This plate closes one end of a 100 × 100 mm instrument box hung from a power line, and carries two 22 mm tubes that lean 30° outward from a point 78 mm up; positions are (across, up) from the middle of the box's underside. It takes M3 box screws at (±38.2, 11.8) and (±38.2, 88.2), M4 spacer screws at (±44, 78), a lead grommet for a 12 mm hole in 2 mm plate at (0, 64), two M8 cable glands at (±22, 58), and M3 clamp bolts 15.5 mm either side of each tube's axis, 58 and 86 mm along it. Glands and clamps must touch its bare metal, as they bond the cables' screens and the tubes to the box. A 24 mm conductor must settle between the tubes, a snag puts 8.7 N·m along the line on one tube's lower clamp, shared with a second plate 30 mm away, and ten are needed a year, for outdoor use.

The snag asks for strength, and the plate flies, so it should be light. I choose 7075 sheet, 2 mm thick, which also suits the grommet's groove. Ten a year with this many holes points to laser cutting, and the plate stays flat. Bare 7075 pits outdoors, so it is black anodised after cutting. That layer insulates, so the faces under the glands and clamps, and on both sides round the four box screws, are masked, stay bare and get a film of contact grease.

The outline is the box's square with two horns, 38 mm wide to match the clamps, about 172 mm high in all. Where the horns meet, a 15 mm radius gives the 12 mm radius conductor a smooth seat. Outside, 20 mm radii ease the change from box to horn, where the bending enters.

Fifteen windows with 1.5 mm corners leave a lattice between the bolts and take out mass. The gland holes are 8.2 mm, the M4 holes 4.3 mm and the M3 holes 3.2 mm. Ten more 3.2 mm holes serve as vents. I estimate about 185 MPa in the snag, against a yield near 500 MPa; that is to be tested.

The part in CadQuery (millimetres):

```python
"""Sensor end plate."""

import math
import cadquery as cq

PLATE = 2
SKIN = 0.8
M4_CLEAR = 4.3
M3_CLEAR = 3.2
WINDOW_R = 1.5
BOX_W = 100
BOX_H = 100
CUBE_HOLE = 11
EDGE_Y = BOX_W / 2 - SKIN - CUBE_HOLE
END_SCREWS = [(y, BOX_H / 2 + z) for y in (-EDGE_Y, EDGE_Y) for z in (-EDGE_Y, EDGE_Y)]
END_VENT_PITCH, END_VENT_Z, END_VENT_ROW_Z = 14, 47, 6
END_VENTS = [(y, END_VENT_Z + i * END_VENT_PITCH) for y in (-EDGE_Y, EDGE_Y) for i in (-1, 0, 1)]
END_VENT_ROW = [(i * END_VENT_PITCH, END_VENT_ROW_Z) for i in (-1.5, -0.5, 0.5, 1.5)]
GROMMET_HOLE = 12
LEAD_ENTRY = (0, 64)
SENSOR_ENTRIES = [(-22, 58), (22, 58)]
GLAND_HOLE = 8.2
LEAN = 30
APEX_Z = 78
FORK_W = 38
CLAMP_BOLTS = 31
CLAMP_PITCH = 28
ROOT_CLAMP = 58
HORN_SHOULDER, HORN_END, HORN_TIP = 32, 46, 19      # a plate's end, beyond its first clamp
HORN_WINDOWS = [[(-9, 3), (9, 3), (0, 12)], [(-9, 25), (0, 16), (9, 25)], [(13, 4), (13, 24), (3, 14)], [(-13, 4), (-3, 14), (-13, 24)],
                [(-14, 31.5), (14, 31.5), (7, 42.5), (-7, 42.5)]]
CROTCH_R, WAIST_R, CORNER_R = 15, 20, 3
FOOT_R = 1
CROTCH_WINDOW = [(-12, 125), (0, 107), (12, 125)]
ROOT_WINDOWS = [[(3, 103), (35, 103), (18, 125)], [(26, 120), (40, 103), (43, 114)]]
SPACERS = [(-44, 78), (44, 78)]


def polar(r, angle, about=(0, 0)):
    return (about[0] + r * math.cos(math.radians(angle)), about[1] + r * math.sin(math.radians(angle)))


def turned(point, angle, about=(0, 0)):
    """The point turned round the origin, then moved to about."""
    return polar(point[1], angle + 90, polar(point[0], angle, about))


def mirrored(points):
    return [(-x, y) for x, y in reversed(points)]


def along_arm(across, distance):
    """A point of the plate, from its distance along the tube and outward of it."""
    return turned((across, distance), -LEAN, (0, APEX_Z))


HALF_BOLTS = CLAMP_BOLTS / 2
CLAMP_HOLES = [(x, y) for y in (0, CLAMP_PITCH) for x in (-HALF_BOLTS, HALF_BOLTS)]


def round_corners(body, points, radius):
    """Fillet the upright edges that stand on the points."""
    return (
        body.edges("|Z")
        .filter(lambda e: any(math.dist((e.Center().x, e.Center().y), p) < 0.01 for p in points))
        .fillet(radius)
    )


def root_plate():
    """The plate's outline, with a horn for each tube."""
    lean, half = math.radians(LEAN), FORK_W / 2
    foot = (BOX_W / 2, 0)
    waist = along_arm(half, (BOX_W / 2 - half * math.cos(lean)) / math.sin(lean))
    crotch = (0, APEX_Z + half / math.sin(lean))
    horn = [along_arm(half, ROOT_CLAMP + HORN_SHOULDER), along_arm(HORN_TIP / 2, ROOT_CLAMP + HORN_END),
            along_arm(-HORN_TIP / 2, ROOT_CLAMP + HORN_END), along_arm(-half, ROOT_CLAMP + HORN_SHOULDER)]
    side = [foot, waist, *horn]
    body = cq.Workplane("XY").polyline([*side, crotch, *mirrored(side)]).close().extrude(PLATE)
    body = round_corners(body, [crotch], CROTCH_R)
    body = round_corners(body, [waist, *mirrored([waist])], WAIST_R)
    body = round_corners(body, [*horn, *mirrored(horn)], CORNER_R)
    return round_corners(body, [foot, *mirrored([foot])], FOOT_R)


ROOT_BOLTS = [(side * y, z) for side in (-1, 1) for y, z in (along_arm(x, ROOT_CLAMP + d) for x, d in CLAMP_HOLES)]


def root_windows():
    one_side = [[along_arm(x, ROOT_CLAMP + d) for x, d in w] for w in HORN_WINDOWS] + ROOT_WINDOWS
    sketch = cq.Workplane("XY")
    for outline in [CROTCH_WINDOW, *one_side, *map(mirrored, one_side)]:
        sketch = sketch.polyline(outline).close()
    return sketch.extrude(PLATE).edges("|Z").fillet(WINDOW_R)


plate = (
    root_plate()
    .cut(root_windows())
    .pushPoints(ROOT_BOLTS + END_SCREWS + END_VENTS + END_VENT_ROW).circle(M3_CLEAR / 2).cutBlind(PLATE)
    .pushPoints(SPACERS).circle(M4_CLEAR / 2).cutBlind(PLATE)
    .pushPoints([LEAD_ENTRY]).circle(GROMMET_HOLE / 2).cutBlind(PLATE)
    .pushPoints(SENSOR_ENTRIES).circle(GLAND_HOLE / 2).cutBlind(PLATE)
)

result = plate
```
